One phase of a 10 kV busbar runs above and in front of the terminals it serves. A conductor must join each terminal to it.

- Datum: the axis of an M10 bolt, where it meets the terminal's upright front face.
- The busbar's flat top is 76.4 mm above that axis. Its M10 bolt stands 378.7 mm out from the face. Both bars are 38.1 mm wide. The busbar is bare aluminium, and so is one of its two terminals; the other is silver-plated copper.
- Normal current is 23 A. A fault of 12.5 kA (31 kA peak) pushes the conductor sideways, as the next phase runs parallel 210 mm away.
- Another phase's busbar ends 191 mm to one side; keep 130 mm from it.
- Joints must stay sound in damp air for decades.
- 240 a year.

Current asks for almost nothing here; the fault's push and good joints decide. I use aluminium strip, 38.1 × 6.35 mm, as wide as the bars it meets, so that each lap is a full square.

Laid flat, the long leg takes the push along its width, the stiff way. The fault gives 2 × 10⁻⁷ × 31,000² / 0.21 = 915 N/m. Over 0.38 m that is at most 17 N m, or 11 MPa.

One bend makes the shape: a short leg down the terminal, ending 18 mm below its bolt, and a long leg over the busbar, ending 19 mm past its bolt. The inner radius is 10 mm, one and a half times the thickness, so that the metal doesn't crack. Both holes are 11 mm, which allows for small errors between the bars. The blank is laser cut with its holes, bent and left bare. Its laps are brushed and greased just before bolting, to keep oxide out of the joints.

At the silver-plated copper terminal that isn't enough: if the tap lay bare on it, the aluminium would corrode in damp air. So a plate of copper-clad aluminium, 40 × 40 × 0.5 mm with an 11 mm hole, goes into that lap, its copper side to the terminal, its aluminium side brushed and greased like the tap. It is a little larger than the lap, so that it covers the edges too. The play in the holes takes up the 0.5 mm.

The model, in build123d:

```python
"""Bus tap C. Y runs out from the terminal and Z up. The origin is on the axis of the terminal's bolt, at the terminal's back face: its front face is at y = 6.35. On a copper terminal, a copper-clad aluminium plate, 0.5 thick, lies between."""

from build123d import *

PLATE_6 = 6.35
CLEAR = {4: 4.5, 5: 5.5, 6: 6.6, 8: 9, 10: 11, 12: 13.5, 16: 17.5, 20: 21}  # clearance holes
LENGTH = 3000
PIVOT_Z = 1980
TONGUE_OFFSET = 40
CONTACT_R = 240
CONTACT_POST_Z = PIVOT_Z + CONTACT_R + TONGUE_OFFSET
BAR_W = 38.1
TAP_BOLT_OFFSET = 120
BUS_Z, BUS_D = 2450, (45, 215, 385)
BAR_BEND = 10


def outline(corners, plane=Plane.XY):
    """A closed outline through corners (u, v), (u, v, radius) or (u, v, -chamfer)."""
    with BuildSketch(plane) as sketch:
        Polygon(*[c[:2] for c in corners], align=None)
        for u, v, size in (c for c in corners if len(c) > 2):
            (fillet if size > 0 else chamfer)(sketch.vertices().sort_by_distance((u, v, 0))[0], abs(size))
    return sketch.sketch


def folded(path, thick, plane, radius=None):
    """The section of a bent sheet. The path is one of its faces; the metal lies to the left of it."""
    radius = radius or thick
    ways = [(Vector(b) - Vector(a)).normalized() for a, b in zip(path, path[1:])]
    near, far = [], []
    for point, come, go in zip(path, [ways[0], *ways], [*ways, ways[-1]]):
        across = Vector(point) + Vector(-come.Y - go.Y, come.X + go.X) * (thick / (1 + come.dot(go)))
        turn = come.cross(go).Z
        radii = ((), ()) if abs(turn) < 1e-9 else ((radius,), (radius + thick,))[::1 if turn < 0 else -1]
        near.append((*point, *radii[0]))
        far.append((across.X, across.Y, *radii[1]))
    return outline(near + far[::-1], plane)


def pattern(sketch, spots, plane):
    return Sketch([plane.location * Pos(*spot) * sketch.face() for spot in spots])


def circles(d, spots=((0, 0),), plane=Plane.XY):
    with BuildSketch() as sketch:
        Circle(d / 2)
    return pattern(sketch.sketch, spots, plane)


def pierce(*sketches, depth=2 * LENGTH):
    """Cuts the sketches through the piece that is being built, or to a depth each side of their planes."""
    for sketch in sketches:
        extrude(Pos(sketch.faces()[0].normal_at() * -depth) * sketch, 2 * depth, mode=Mode.SUBTRACT)


def bent_bar(path, w, thick, *holes):
    """A bar bent the flat way in the YZ plane; each hole goes through one leg."""
    with BuildPart() as bar:
        extrude(folded(path, thick, Plane.YZ, max(BAR_BEND, 1.5 * thick)), w / 2, both=True)
        pierce(*holes, depth=2 * thick)
    return bar.part


phase = 2

up, out = BUS_Z + PLATE_6 - CONTACT_POST_Z - TAP_BOLT_OFFSET, BUS_D[phase]

result = bent_bar([(2 * PLATE_6, -18), (2 * PLATE_6, up), (out + BAR_W / 2, up)], BAR_W, PLATE_6,
                circles(CLEAR[10], plane=Plane.XZ.offset(-PLATE_6)), circles(CLEAR[10], [(0, out)], Plane.XY.offset(up)))
```
